Behind a floor scrubber, a curved carrier drags a flexible lip that must gather all the water from a wet track 383 mm wide and hold it for suction. The carrier grips the lip in a slot 2.6 mm wide. The slot's middle line is an arc of 249 mm radius over 45 degrees each side, then 4 mm straight, then an arc of 122 mm radius that leaves the carrier about 210 mm from the centre plane. With heights from the floor as the unbent lip just touches it, the slot's ceiling is at 66.5 mm over the main arc, and the carrier's foot is at 23 mm. Five 3 mm pins cross the slot at 59 mm, at 0, ±21 and ±41 degrees. Support wheels let the floor bend the lip by 3 mm. It wears, so it must be replaceable; production takes 2,000 a year.

A wearing lip should be cheap, so I die cut it flat from 3 mm natural rubber sheet and let the carrier bend it to shape. Natural rubber stays supple and wears slowly on wet tile. In the 2.6 mm slot it is squeezed by 0.4 mm and seals.

The strip is about 599 mm long. It runs on nearly 40 mm past each end of the carrier, pointing forward. Nothing bends these free ends, so they spring nearly straight: the fitted blade spans about 444 mm, not the 432 mm drawn, and the track's edges are gathered too.

It is 60 mm high, but the middle 391 mm rise to 66.5 mm and butt on the slot's ceiling. That edge takes the floor's upward push, and the pins only hang the blade. Their holes are 3.2 mm. Below the carrier 23 mm stay free to bend. The floor edge is unbroken, because any notch would leave a streak.

The model, in OpenSCAD:

```openscad
// Rear blade, drawn bent as in the carrier, with its free ends curled on. z = 0 is its unbent floor edge, +x points to the rear, and the main arc's centre is at x = 140.

$fn = 96;

BLADE_T = 3;
BLADE_H = 60;
// the rear blade's middle line
BLADE_CENTRE = 140;
BLADE_R = 249;
BLADE_TURN = 45;
BLADE_FLAT = 4;
BLADE_END_R = 122;
BLADE_END_TURN = 47;
CARRIER_TOP = 70;
CARRIER_CEILING = CARRIER_TOP - 3.5;
// the blades hang on pins, at these angles, and butt on the carrier's ceiling
PIN_Z = 59;
PIN_SIZE = [3, 8];
REAR_PINS = [-41, -21, 0, 21, 41];
ARC_STEP = 0.75;  // degrees a facet

function polar(c, r, a) = c + r * [cos(a), sin(a)];

function arc(c, r, from, to) =
    let (n = ceil(abs(to - from) / ARC_STEP))
    [for (i = [0:n]) polar(c, r, from + (to - from) * i / n)];

function reverse(points) = [for (i = [len(points) - 1:-1:0]) points[i]];

// The main arc of the rear blade's middle line moved outward.
function main_arc(out) =
    arc([BLADE_CENTRE, 0], BLADE_R + out, -BLADE_TURN, BLADE_TURN);

function end_centre(s) =
    polar(polar([BLADE_CENTRE, 0], BLADE_R - BLADE_END_R, s * BLADE_TURN),
          BLADE_FLAT, s * (BLADE_TURN + 90));

// The rear blade's middle line moved outward, from its left end to its right; the end arcs run on by turn.
function rear_line(out, turn) = concat(
    arc(end_centre(-1), BLADE_END_R + out, -BLADE_TURN - turn, -BLADE_TURN),
    main_arc(out),
    arc(end_centre(1), BLADE_END_R + out, BLADE_TURN, BLADE_TURN + turn)
);

module band(outer, inner, h) {
    linear_extrude(h)
        polygon(concat(outer, reverse(inner)));
}

module pin_holes(angles, d) {
    for (a = angles)
        translate([BLADE_CENTRE, 0, PIN_Z])
            rotate([0, 0, a])
                translate([BLADE_R + BLADE_T / 2 - 0.4 + 1, 0, 0])
                    rotate([0, -90, 0])
                        cylinder(d = d, h = PIN_SIZE[1] + 1);
}

difference() {
    union() {
        band(rear_line(BLADE_T / 2, BLADE_END_TURN),
             rear_line(-BLADE_T / 2, BLADE_END_TURN), BLADE_H);
        // inside the carrier it reaches the ceiling
        band(main_arc(BLADE_T / 2), main_arc(-BLADE_T / 2), CARRIER_CEILING);
    }
    pin_holes(REAR_PINS, PIN_SIZE[0] + 0.2);
}
```
